Under the middle of a sideboard, this piece passes the load of the case's upright divider down to the base. It lies on a beech cross rail 55 wide, 362 long and 48 high, and the case's flat bottom board rests on it. Taking the centre of the rail's top as datum, the bottom board is 25 above, and the waist strips at front and rear have their inner edges 145 to either side along the rail. The divider is 22 thick and stands over the rail's centreline. The load is about 1.3 kN with full shelves, and at most 1.5 kN, the rating of the foot below. The piece is out of sight, in a heated room. Yearly need: 200.

The job is plain compression, so a strip of beech will do: 60 wide, 25 high and 290 long, filling the space between the front and rear strips. Even if only the 22 under the divider worked, 1,500 N over 22 × 290 would be 0.24 N/mm².

It is planed stock, sawn to length. The 60 width overhangs the rail by 2.5 on each side, which does no harm here. Glue holds it down, with two 4 × 45 screws 100 either side of the middle. They leave 20 of thread in the rail. Their heads are countersunk from above, because the bottom board must bear on the whole face.

The model, in CadQuery:

```python
"""Cross waist."""

import cadquery as cq

DEPTH = 450
WAIST_H, WAIST_IN = 25, 20
STRIP_W = 60
WAIST_SCREW = (4, 45)
SHORT_DOWN = (-100, 100)
WAIST_D = DEPTH - 2 * WAIST_IN

d, length = WAIST_SCREW

strip = (
    cq.Workplane("XY")
    .box(STRIP_W, WAIST_D - 2 * STRIP_W, WAIST_H, centered=(True, True, False))
    .faces(">Z")
    .workplane(origin=(0, 0, 0))
    .pushPoints([(0, y) for y in SHORT_DOWN])
    .cskHole(d + 0.5, 2 * d, 90, depth=length)
)

result = strip
```
